- Fixed pivot for a rocking lever in a small air gripper.
- Datum: the gripper's middle plane, distances along the shaft's axis.
- Lever: 3.00 mm bore, 8.3 mm long, centred on the datum. It swings 10.3 degrees either way, 180 times a minute, with grease.
- Housing: 3.00 mm holes through two aluminium cheeks, each from 4.25 to 11 mm on its side. Nothing may stand out of the cheeks.
- An M2.5 set screw presses on the shaft 7 mm from the datum.
- Load: 70 N and 82 N at right angles, 108 N together, across the shaft.
- Indoor air, -10 to 60 °C; 20,000 a year.

With the 108 N taken as a point load midway across the 8.5 mm gap, the bending moment is 108 x 8.5 / 4 = 230 N mm, or 89 MPa in a 2.97 mm shaft. Strength is therefore no problem; wear under the swinging lever is. That asks for a hard, smooth surface, so the shaft is 420 stainless, cut and faced from drawn bar, hardened and ground centreless.

The 2.97 mm diameter leaves 0.03 mm for grease and for pushing the shaft in by hand. A plain cylinder suits centreless grinding, so there is no flat or groove; the set screw holds on the round.

At 20 mm long the shaft stays 1 mm below each outer face and still sits 5.75 mm deep in each cheek. Chamfers of 0.3 mm guide it through the lever's bore.

CAD program (build123d, mm):

```python
"""Lever shaft. It runs along Z from one end face; the gripper's middle plane is at z = 10."""

from build123d import *

LEAD_IN = 0.3  # chamfer where one piece enters another
SHAFT_HOLE = 3
SHAFT_D, SHAFT_L = SHAFT_HOLE - 0.03, 20
ON_FLOOR = (Align.CENTER, Align.CENTER, Align.MIN)
d = SHAFT_D
length = SHAFT_L
lead = LEAD_IN

with BuildPart() as solid:
    Cylinder(d / 2, length, align=ON_FLOOR)
    chamfer(solid.edges().filter_by(GeomType.CIRCLE), lead)

result = solid.part
```
